The trim-router motor of a small CNC machine hangs in a horizontal clamp, 12 mm thick, that sticks out from a vertical holder plate, 9 mm thick. Both are plywood and 92 mm wide. On the side toward the cross drive, the corner between them needs bracing against nodding: the tool weighs 1.4 kg, 48 mm ahead of the holder's rear face, and the cutter pushes 20 N about 40 mm below the clamp's middle.

Measured from the holder's rear face at the clamp's underside, the clamp reaches 82 mm forward and the holder 116 mm up. A pinch bolt with 12 mm washers crosses the clamp at 76 mm and must stay free. The brace may reach 54 mm from the tool's axis, where the gantry passes. Quantity is 200 a year.

Tool weight and cutting force together give about 1.5 N m (14 N x 48 mm + 20 N x 40 mm), so a thin web at the edge of the corner is enough. It is routed from 9 mm birch plywood.

One leg runs 65 mm along the clamp and ends 5 mm short of the pinch bolt's washer. The other climbs 74 mm up the holder. Between the 13 mm tips the free edge is a hollow arc of 62 mm radius.

On the inner face, rebates 2 mm deep take the clamp's edge and the holder's edge. They hold the two square while the screws go in, and they bring the outer face to 46 + 7 = 53 mm from the tool's axis, inside the limit. Two screws hold each leg, 35 mm apart, and their heads are countersunk so that nothing stands out toward the gantry.

CAD program (CadQuery, mm):

```python
"""Near gusset, laid flat on its outer face: x runs forward from the holder's rear face, y up from the clamp's underside.

It is the mirror image of the far gusset, on the clamp's other edge."""

import cadquery as cq

PLY, THIN = 12, 9
SHALLOW = 2
SMALL = 3  # wood screws
WOOD_CLEAR = {SMALL: 3.2}
GUSSET_LENGTH, GUSSET_HEIGHT, GUSSET_TIP, GUSSET_SWEEP = 65, 74, 13, 62
GUSSET_CLAMP_SCREWS, GUSSET_HOLDER_SCREWS = [23, 58], [29, 64]  # from the rear face, and from the bottom


def screw_holes(body, points, size):
    """Clearance holes for wood screws, countersunk on the underside."""
    return (
        body.copyWorkplane(cq.Workplane("YX"))
        .pushPoints([(y, x) for x, y in points])
        .cskHole(WOOD_CLEAR[size], 2 * size, 90)
    )


def rebates(body, fields, level, depth):
    """Fields (x0, y0, x1, y1) sunk into the face at that level."""
    for x0, y0, x1, y1 in fields:
        field = cq.Workplane("XY", origin=(x0, y0, level - depth)).box(x1 - x0, y1 - y0, 2 * depth, centered=False)
        body = body.cut(field)
    return body


GUSSET_REBATES = [(0, 0, GUSSET_LENGTH, PLY), (0, 0, THIN, GUSSET_HEIGHT)]
GUSSET_SCREWS = [(x, PLY / 2) for x in GUSSET_CLAMP_SCREWS] + [(THIN / 2, z) for z in GUSSET_HOLDER_SCREWS]

gusset = (
    cq.Workplane("XY")
    .moveTo(GUSSET_TIP, GUSSET_HEIGHT)
    .lineTo(0, GUSSET_HEIGHT)
    .lineTo(0, 0)
    .lineTo(GUSSET_LENGTH, 0)
    .lineTo(GUSSET_LENGTH, GUSSET_TIP)
    .radiusArc((GUSSET_TIP, GUSSET_HEIGHT), GUSSET_SWEEP)
    .close()
    .extrude(THIN)
)
gusset = rebates(gusset, GUSSET_REBATES, THIN, SHALLOW)
gusset = screw_holes(gusset, GUSSET_SCREWS, SMALL)

result = gusset
```
